Base plate of a robot's turning frame, 60 a year. Positions (x forward, y left) are from the turning axis, in mm.

Below:
- Turntable, 360 across: M16 threads at radius 150, 15° and 45° either side of the x axis, front and rear; 10 mm dowels at (0, ±150).
- Stop dog: M12 at (±40, −226), 12 mm dowels at (±61, −226).
- Three M12 × 1 switches at radius 226, at 180°, −114° and −66°.

Above:
- Two upright webs, |y| 158–173, x −238 to 155, with a cross wall behind them.
- Two tower sides, |y| 235–250, x −290 to −70, removable.
- M8 cable posts at (−48, 0), (−25, 222), (68, −200); socket with M6 screws at (53, 206), (117, 206).

Cables rise on the axis through a bush for a 76 mm hole. The drive turns the plate with up to 5 kN m; the dog's push reaches 70 kN, on a line 252 from the axis and 15° off the x direction, at either end of the swing.

Everything above turns on this plate, so its two faces must be true to each other after welding. I laser-cut it from 20 mm S235, which welds well to webs and cross wall, and mill the seats only when the bed is welded.

The underside gets a round recess, 366 mm across and 1 mm deep, for the turntable. The top gets a 1 mm seat for each tower side, about 247 mm long and open at the plate's edge. At peak torque each of the eight M16 screws sees 5,000 / (8 × 0.15) = 4.2 kN sideways, which friction holds. The dog's push passes 33.7 mm outside the middle of its dowel row. The harder-pressed dowel takes 33.8 kN along x and 9.1 + 70 × 33.7 / 122 = 28.4 kN along y, 44.1 kN together. Without help from friction it bears on the plate with 44,100 / (12 × 18) = 204 MPa, below the 225 MPa at which S235 of this thickness yields.

The tower sides are held from below by four M8 screws each, with counterbores so the heads lie flush, and one dowel each. Switches screw straight into the plate.

The outline tapers at front and rear: 585 mm long, 510 mm wide. Four 9 mm holes hold the plate while its edges are chamfered.

The model, in build123d:

```python
"""Platform."""

import math
from build123d import *

PLATE = 20
TURNTABLE_D = 360
SKIM = 1  # depth of the seats milled in the frame
WAIST_STOP = 165
WAIST_RUN_OUT = 36
STOP_ARC = 27
CAM_R = 226
DOG_ANGLE = -90
DOG_ROW = 226
DOWEL = (10, 12)
SMALL_DOWEL = (8, 8)
SIDE_Y = 235
SIDE_T = 15
SIDE_FOOT_SCREWS = (-275, -230, -160, -85)
SIDE_FOOT_DOWELS = (-195,)
PLATFORM = [(215, 90), (115, 255), (-298, 255), (-370, 60)]
DECK_BORE = 76
DECK_TIES, ARM_SOCKET_AT = [(-48, 0), (-25, 222), (68, -200)], (85, 206)
METRIC = {3: (0.5, 3.4, 5.5, 2.5, 6.5), 4: (0.7, 4.5, 7, 3, 8), 5: (0.8, 5.5, 8.5, 4, 9.5), 6: (1, 6.6, 10, 5, 11), 8: (1.25, 9, 13, 6, 14),
          10: (1.5, 11, 16, 8, 17.5), 12: (1.75, 13.5, 18, 10, 20), 16: (2, 17.5, 24, 14, 26), 20: (2.5, 22, 30, 17, 33)}
X, Y, Z = Vector(1, 0, 0), Vector(0, 1, 0), Vector(0, 0, 1)
LOW, HIGH = (Align.CENTER, Align.CENTER, Align.MIN), (Align.CENTER, Align.CENTER, Align.MAX)
CUT = Mode.SUBTRACT


def polar(r, angle):
    return r * math.cos(math.radians(angle)), r * math.sin(math.radians(angle))


def circle(pcd, count, start=0):
    return [polar(pcd / 2, start + 360 * k / count) for k in range(count)]


def both_sides(half):
    return half + [(x, -y) for x, y in reversed(half)]


def face(origin, out=Z, x=None):
    """A place whose z points out of the work."""
    out = Vector(out)
    return Plane(origin, x_dir=x or (Y if abs(out.X) > 0.9 else X), z_dir=out).location


def level(z):
    return Pos(0, 0, z)


def under(z):
    return face((0, 0, z), -Z)


FRAME_BOLTS = [polar(150, a + b) for a in (0, 180) for b in (-45, -15, 15, 45)]
FRAME_DOWELS = circle(300, 2, 90)


def outline(points, radius=0):
    with BuildSketch(mode=Mode.PRIVATE) as sketch:
        turning = sum(a[0] * b[1] - a[1] * b[0] for a, b in zip(points, points[1:] + points[:1]))
        Polygon(*(points if turning > 0 else points[::-1]), align=None)
        if radius:
            fillet(sketch.vertices(), radius)
    return sketch.sketch


def panel(w, h, radius, x=0, y=0):
    with BuildSketch(mode=Mode.PRIVATE) as sketch:
        with Locations((x, y)):
            RectangleRounded(w, h, radius)
    return sketch.sketch


def disc(d, z0, z1, at=(0, 0), mode=Mode.ADD):
    with Locations((*at, min(z0, z1))):
        Cylinder(d / 2, abs(z1 - z0), align=LOW, mode=mode)


def drill(at, points, d, depth):
    with Locations(*[at * Pos(*p) for p in points]):
        Cylinder(d / 2, depth, align=HIGH, mode=CUT)


def clear(at, points, m, depth):
    drill(at, points, METRIC[m][1], depth)


def sink(at, points, m, depth, head=None):
    """Clearance holes, counterbored for cap screws."""
    clear(at, points, m, depth)
    drill(at, points, METRIC[m][4], head or m + 1)


def tap(at, points, m, depth):
    """Blind tapped holes, drilled three pitches deeper."""
    pitch = METRIC[m][0]
    drill(at, points, m, depth)
    drill(at, points, round(m - pitch + 0.01, 1), depth + 3 * pitch)


WAIST_SWITCHES = [polar(CAM_R, DOG_ANGLE + a) for a in (WAIST_STOP - WAIST_RUN_OUT + STOP_ARC - 180, -90, 180 - STOP_ARC + WAIST_RUN_OUT - WAIST_STOP)]  # end, home, end
TURNTABLE_TOOLING = circle(200, 4, 45)
DOG_BOLTS, DOG_DOWELS = ([(-x, -DOG_ROW), (x, -DOG_ROW)] for x in (40, 61))
SIDE_SEAT, SIDE_SEAT_W = (-330, -58), 26
TOWER_SCREWS, TOWER_DOWELS = ([(x, side * (SIDE_Y + SIDE_T / 2)) for side in (-1, 1) for x in row] for row in (SIDE_FOOT_SCREWS, SIDE_FOOT_DOWELS))
ARM_SOCKET_SCREWS = [(-32, 0), (32, 0)]

top = level(PLATE)
with BuildPart() as part:
    extrude(outline(both_sides(PLATFORM), 15), PLATE)
    disc(DECK_BORE, 0, PLATE, mode=CUT)
    disc(TURNTABLE_D + 6, 0, SKIM, mode=CUT)
    for side in (-1, 1):
        extrude(top * panel(SIDE_SEAT[1] - SIDE_SEAT[0], SIDE_SEAT_W, 10, sum(SIDE_SEAT) / 2, side * (SIDE_Y + SIDE_SEAT_W / 2)), -SKIM, mode=CUT)
    clear(top, FRAME_BOLTS, 16, PLATE)
    clear(top, DOG_BOLTS, 12, PLATE)
    clear(top, TURNTABLE_TOOLING, 8, PLATE)
    drill(top, DOG_DOWELS + WAIST_SWITCHES, 12, PLATE)
    sink(under(0), TOWER_SCREWS, 8, PLATE)
    drill(top, FRAME_DOWELS, DOWEL[0], PLATE)
    drill(top, TOWER_DOWELS, SMALL_DOWEL[0], PLATE)
    drill(top, DECK_TIES, 8, PLATE)
    tap(top * Pos(*ARM_SOCKET_AT), ARM_SOCKET_SCREWS, 6, 10)

result = part.part
```
